A touch screen on a swinging arm stands on the thin top deck of a machine. The deck, 2 mm steel, can't carry the arm alone. Provide the support beneath it.

Measure from the inner corner of two frame rails: u along the rear rail, v toward the front.
- The rails' top faces are level. The deck lies on that of the rail along v, ends at v 4, just short of the rear rail, and must lie flat on the support too.
- The arm's foot, 102 mm along u by 98 mm, is centred at u 61, v 53. Four M6 screws on a 56 mm square enter it from below, through the deck.
- The screen's lead rises at u 97, v 53, through an 18 mm opening in the deck. Its plug must pass.
- A grommet hangs below the deck beyond u 125.5.
- Load: 4 kg of screen and a 100 N push, 0.5 m from the arm's base, in any direction: 70 N m.
- Quantity: 30 a year.

The arm's 70 N m has to get from four screws into two rails. A laser-cut 8 mm plate of S235, welded into the rails' corner with its top flush with theirs, takes it there. The deck is then merely clamped between plate and foot.

The weakest line runs through two screw holes and the edge of the cable hole, where 85 mm of plate is left. If it took the whole moment, it would see 70,000/(85 x 8²/6) = 77 MPa, against a yield of 235 MPa. A 122 mm strip of the 2 mm deck alone would see about 860 MPa.

The plate measures 122 mm along the rear rail and 124 mm toward the front. That supports the whole foot and stops 3.5 mm short of the grommet.

Four 6.6 mm holes clear the M6 screws. The 30 mm hole is wider than the deck's opening, so that the lead's plug can be guided up through it.

The model, in FreeCAD:

```python
"""Arm pad. Welded into the corner of two rails, flush with their tops: the deck is only clamped on it.

Drawn in the machine's coordinates: the rails' inner corner is at x 260, y 564, u runs toward -x and v toward -y. The pad's top is z = 0.
"""

import FreeCAD as App
import Part
from FreeCAD import Vector

DEPTH = 620
TUBE = 40
INSET = 16
ARM_X = 199
ARM_BASE_Y = 511
ARM_BOLT_PITCH, ARM_RAIL_X, ARM_PAD_X, ARM_PAD_Y, ARM_PAD_T = 56, 280, 138, 440, 8
CABLE_HOLE, SCREEN_PORT = 30, (163, ARM_BASE_Y)
NZ = Vector(0, 0, -1)
BOTH = (-1, 1)
CLEAR = {3: 3.4, 4: 4.5, 5: 5.5, 6: 6.6, 8: 9}


def square(pitch):
    return [(i * pitch / 2, k * pitch / 2) for i in BOTH for k in BOTH]


def drill(shape, d, points, way, depth):
    return shape.cut([Part.makeCylinder(d / 2, depth, Vector(*p), way) for p in points])


CROSS_Y = INSET + TUBE
ARM_BOLTS = [(ARM_X + u, ARM_BASE_Y + v) for u, v in square(ARM_BOLT_PITCH)]

pad = Part.makeBox(
    ARM_RAIL_X - TUBE / 2 - ARM_PAD_X,
    DEPTH - CROSS_Y - ARM_PAD_Y,
    ARM_PAD_T,
    Vector(ARM_PAD_X, ARM_PAD_Y, -ARM_PAD_T),
)
pad = pad.makeFillet(10, [e for e in pad.Edges if e.BoundBox.ZLength > ARM_PAD_T / 2])
pad = drill(pad, CLEAR[6], [(*p, 0) for p in ARM_BOLTS], NZ, ARM_PAD_T)
pad = drill(pad, CABLE_HOLE, [(*SCREEN_PORT, 0)], NZ, ARM_PAD_T)

result = pad
Part.show(result)
```
